- Holds mains leads in bundles up to 7.6 mm thick along the side wall of a controller, clear of signal wiring. Cable ties go round it at 49, 119 and 164 mm.
- Datum: the front one of two M3 studs on the wall; distances run back and up. The second stud is at 184.5 mm, same height.
- Two 5 mm stop holes go through the same wall at (152.3, 19.5) and (175.3, 2.3). Each must stay free for an M4 nut, 8.1 mm across corners.
- The floor is 20.8 mm below the studs. A pillar stands 24 mm in from the wall.
- The leads are light; the bar must only stand the pull of tightening ties.
- 200 a year, indoors, up to 40 °C.

A straight bar between the studs would put its rear foot on the lower M4 nut. This one hangs 13 mm below the stud line on a lug at each end, which puts its top edge 7 mm under that nut. The lug itself passes the nut by about 1 mm.

Between its feet the bar is cranked 10 mm off the wall, so a tie can be threaded behind it. With a 7.6 mm bundle on its face it still clears the pillar by about 5 mm.

It is 304 sheet, 1.2 mm thick and 8 mm wide, laser cut and folded with four bends at an inside radius of one thickness. The 16 mm feet give the bending die something to hold. Holes of 3.9 mm over M3 studs take up folding errors.

The bar is too weak for ties pulled tight away from the wall: even with both ends held firmly, it bends for good from about 18 N, and a firm hand pull is about 50 N. Pulled straight up, along the wall, the long part would do: 50 N at mid-length gives at most 50 × 184.5 / 4 = 2310 N·mm, or 180 MPa on the 8 mm depth, and 304 yields at about 210 MPa. The rear lug would not. From the tie at 164 mm it gets 50 × 164 / 184.5 = 44 N, acting 10 mm out from it because of the crank; that is 440 N·mm across the 1.2 mm thickness, or 230 MPa.

So the head of each tie is held in pliers while the tail is drawn through it. The pull then stays between the two hands and does not reach the bar. The note at the top of the model tells the fitter so.

The model, in build123d:

```python
"""Lacing bar. Carries the mains leads along the left wall, away from the signals.

Fitting: hold the head of each cable tie in pliers while its tail is drawn tight. About 18 N off the wall bends the bar for good.

The origin is on the wall, midway between the studs and 13 mm below them; x runs back, y up and z off the wall.
"""

from build123d import *

WALL = 1.2
WALL_STUD_SPAN = 184.5
CLEAR_M35 = 3.9


def pair(at, span):
    return [(at[0] + s * span / 2, at[1]) for s in (-1, 1)]


BAR_L, BAR_W, BAR_RISE, BAR_FOOT, BAR_DROP = WALL_STUD_SPAN + 8, 8, 10, 16, 13  # the bar runs below the stop holes
CUT = Mode.SUBTRACT


def circles(places, d):
    with BuildSketch() as s:
        with Locations(*places):
            Circle(d / 2)
    return s.sketch


def bar_lugs(span):
    with BuildSketch() as s:
        with Locations(*pair((0, BAR_DROP / 2), span)):
            SlotCenterToCenter(BAR_DROP, BAR_W, rotation=90)
        add(circles(pair((0, BAR_DROP), span), CLEAR_M35), mode=CUT)
    return s.sketch


end, knee, low, high = BAR_L / 2, BAR_L / 2 - BAR_FOOT, WALL / 2, BAR_RISE + WALL / 2
with BuildPart() as p:
    with BuildLine(Plane.XZ) as middle:
        FilletPolyline((-end, low), (-knee, low), (-knee, high), (knee, high), (knee, low), (end, low), radius=1.5 * WALL)
    with BuildSketch(Plane.YZ.offset(-end)):
        Rectangle(BAR_W, WALL, align=(Align.CENTER, Align.MIN))
    sweep(path=middle.wire())
    with BuildSketch():
        add(bar_lugs(WALL_STUD_SPAN))
    extrude(amount=WALL)

result = p.part
```
